Where a position shaft enters an enclosure, rain must not follow it through the wall. The wall has a 34.5 mm hole. A fixed aluminium housing reaches through it with a 33.75 mm pilot, and behind the pilot has a flat shoulder 129.9 mm in diameter that stops 4.1 mm short of the wall. This part fills that gap. Nothing moves against it, but the gap varies a little with the sheet and its mounting, and the thin wall must not be pushed out of shape. Outdoor use, 0 to 40 °C, 150 a year.

A thin sheet wall needs a seal that closes with little force and follows an uneven gap. Closed-cell EPDM foam does both, and it stands weather. At 6 mm free thickness it is squeezed by about a third in the 4.1 mm gap, so a few tenths of variation don't open it.

The ring's 35 mm bore slips over the pilot with 0.6 mm of clearance all round. Centred, it stays 0.25 mm outside the edge of the wall's hole. Pushed to one side, the foam laps over that edge by a few tenths, which does no harm, since the pilot all but fills the hole. The outside is 80 mm. That gives a sealing band 22.5 mm wide and lies well inside the 129.9 mm shoulder that backs it.

It is laser-cut from sheet, because a die isn't worth buying for 150 plain rings a year.

CAD program (build123d, mm):

```python
"""Feedback gasket."""

from build123d import *

SEAL_T = 6
FEEDBACK_GASKET = (35, 80)


def at(x, y, z, way="+Z", spin=0):
    """A place whose Z points the given way. Its Y is up if that way is level, before the spin about Z."""
    z_dir, x_dir = {"+Z": ((0, 0, 1), (1, 0, 0)), "-Z": ((0, 0, -1), (1, 0, 0)), "+X": ((1, 0, 0), (0, 1, 0)), "-X": ((-1, 0, 0), (0, -1, 0)),
                    "+Y": ((0, 1, 0), (-1, 0, 0)), "-Y": ((0, -1, 0), (1, 0, 0))}[way]
    return Plane((x, y, z), x_dir, z_dir).location * Rot(0, 0, spin)


def rod(d, start, end, mode=Mode.ADD):
    """Adds or cuts a round along Z at the current locations."""
    with Locations((0, 0, (start + end) / 2)):
        Cylinder(d / 2, abs(end - start), mode=mode)


def bores(places, d, depth):
    """What a drill takes out: holes that enter at each place, against its Z."""
    return [place * Solid.make_cylinder(d / 2, depth, Plane.XY.offset(-depth)) for place in places]


def cut(*tools):
    add([t for tool in tools for t in (tool if isinstance(tool, list) else [tool])], mode=Mode.SUBTRACT)


def drilled(places, d, depth):
    cut(bores(places, d, depth))


def make_flat_ring(inner, outer, t, holes=()):
    with BuildPart() as flat:
        rod(outer, 0, t)
        drilled([at(0, 0, t)], inner, t)
        if holes:
            drilled([at(*p, t) for p in holes], 9, t)
    return flat.part


result = make_flat_ring(*FEEDBACK_GASKET, SEAL_T)
```
